A 42 kg battery slides out of a robot on two plastic slides. This part holds up one slide along its length. Take the middle of the slide's screw line as the datum, on top of the steel base plate.

- The slide is 520 mm long, 48 mm wide and 8 mm thick. Its underside must lie 30 mm above the base plate, so that the battery clears the hatch sill.
- Its four M4 screws go in from above, at -200, -60, 60 and 200 mm along it.
- Air openings in the base plate begin 32 mm inboard of the screw line.
- Frame walls stand 256.5 mm away at the hatch end and 261.5 mm at the other.

Each slide carries 206 N, which moves to the hatch end as the battery is drawn. Make 300 a year; the robot works in dry rooms.

The height is given, 30 mm, and it is a stock tube size. A 40 x 30 x 3 mm rectangular tube in S235, laid flat, needs only sawing and four tapped holes. Solid bar of that size would weigh 4.8 kg against about 1.5 kg for the tube, and carry nothing more, because the base plate supports it all along.

The tube is 510 mm long. That leaves 1.5 mm to the wall at the hatch end and supports the slide to within 5 mm of both its ends.

Half of the 40 mm width is 20 mm, so the tube stays 12 mm clear of the air openings, with room for a weld along its foot. The M4 threads are cut in the 3 mm top wall. That gives four turns, enough for screws that only keep the slide in place.

The model, in CadQuery:

```python
"""Battery rail, along y. The origin is at the middle of the tube, 15 mm above the base plate."""

import cadquery as cq

TUBE = (40, 30, 3)
BATTERY_RAIL_HALF = 255
RUNNER_SCREW_Y = (-200, -60, 60, 200)

bore = (
    cq.Workplane("XY")
    .box(TUBE[0] - 2 * TUBE[2], 2 * BATTERY_RAIL_HALF, TUBE[1] - 2 * TUBE[2])
    .edges("|Y")
    .fillet(0.5 * TUBE[2])
)

rail = (
    cq.Workplane("XY")
    .box(TUBE[0], 2 * BATTERY_RAIL_HALF, TUBE[1])
    .edges("|Y")
    .fillet(1.5 * TUBE[2])
    .cut(bore)
    .faces(">Z")
    .workplane(origin=(0, 0, TUBE[1] / 2))
    .pushPoints([(0, y) for y in RUNNER_SCREW_Y])
    .hole(4, TUBE[2] + 1)
)

result = rail
```
